- Hangs a hair dryer's holder from the underside of a 40 mm square steel beam.
- Datum: beam's underside, its front face, and the holder's centre line; mm.
- Beam: M5 threads 26 apart, equally spaced about the centre line, 20 behind the front face.
- Holder: a 20 mm round stud stands forward from the plane of the beam's front face, 30.6 below the underside. It has an M8 thread in its end, reached from behind.
- Load: 8 N of dryer and holder plus 20 N from a hand aiming it, 140 in front.
- Air round it is warm and dry.
- 60 a year.

Two faces at right angles are all this needs, so it is cut from standard 50 × 40 × 5 mm angle. Bending or milling one would only copy the stock shape.

A 40 mm length gives room for the two M5 screws. The 40 mm leg lies under the beam and matches its depth. The 50 mm leg hangs down flush with the beam's front, and its 9 mm hole lets an M8 screw pull the stud against it.

The stud's leverage bends both legs. The hanging leg is weakest across that hole: 28 × 140 / 129 mm³ = 30 MPa. The top leg bends harder across its two screw holes, 20 mm further from the load: 28 × 160 / 121 mm³ = 37 MPa. 6061-T6 has ample reserve, so a hard knock on the dryer will not set it.

Making it takes one saw cut and three holes in a jig. It is left bare, which suits the dry air round it.

The part in build123d (millimetres):

```python
"""Dryer hanger, drawn upside down: z runs down from the beam's underside, y back from its front face."""

import math
from build123d import *

CLEAR = {3: 3.4, 4: 4.5, 5: 5.5, 6: 6.6, 8: 9, 10: 11}  # ISO 273 medium
TUBE = 40
HALF = TUBE / 2
BEAM_Z = (500, 730)
SOFFIT = BEAM_Z[0] - HALF
DRYER_AT = (61, -45, 411)
GRIP_AT = (170, 91)
GRIP_DROOP = 33
DRYER_ROD_Z = -29
STUD_ALONG = 52
STUD_Z = round(DRYER_AT[2] + GRIP_AT[1] - STUD_ALONG * math.sin(math.radians(GRIP_DROOP)) + DRYER_ROD_Z * math.cos(math.radians(GRIP_DROOP)), 2)
HANGER, HANGER_T, HANGER_W, HANGER_HOLES = (40, 50), 5, 40, 26


def way(side):
    """The unit vector of "+x", "-z" and so on."""
    return Vector(*[(axis == side[1]) * (1 if side[0] == "+" else -1) for axis in "xyz"])


def on(side, level, *points):
    """Places on the face at that level which looks toward side; points give the other two coordinates."""
    k = "xyz".index(side[1])
    return [Plane((*p[:k], level, *p[k:]), way("+x" if k else "+y"), way(side)).location for p in points or [(0, 0)]]


def about(size, middle=0):
    return middle - size / 2, middle + size / 2


def block(x, y, z, r=0, axis=Axis.Z, mode=Mode.ADD):
    """A box between the given limits, its edges along axis rounded."""
    with BuildPart() as box:
        with Locations(Pos(sum(x) / 2, sum(y) / 2, sum(z) / 2)):
            Box(*(abs(b - a) for a, b in (x, y, z)))
        if r:
            fillet(box.edges().filter_by(axis), r)
    add(box.part, mode=mode)


def turned(*profile, places=(Location(),), mode=Mode.ADD):
    """A profile of (radius, height) revolved about z at each place."""
    with BuildPart() as body:
        with BuildSketch(Plane.XZ):
            with BuildLine():
                Polyline(*profile, close=True)
            make_face()
        revolve(axis=Axis.Z)
    with Locations(*places):
        add(body.part, mode=mode)


def drill(places, d, depth):
    turned((0, 0), (d / 2, 0), (d / 2, -depth), (0, -depth), places=places, mode=Mode.SUBTRACT)


with BuildPart() as hanger:
    block(about(HANGER_W), (0, HANGER[0]), (0, HANGER_T))
    block(about(HANGER_W), (0, HANGER_T), (0, HANGER[1]))
    drill(on("-z", 0, *[(x, HALF) for x in about(HANGER_HOLES)]), CLEAR[5], HANGER_T)
    drill(on("-y", 0, (0, SOFFIT - STUD_Z)), CLEAR[8], HANGER_T)

result = hanger.part
```
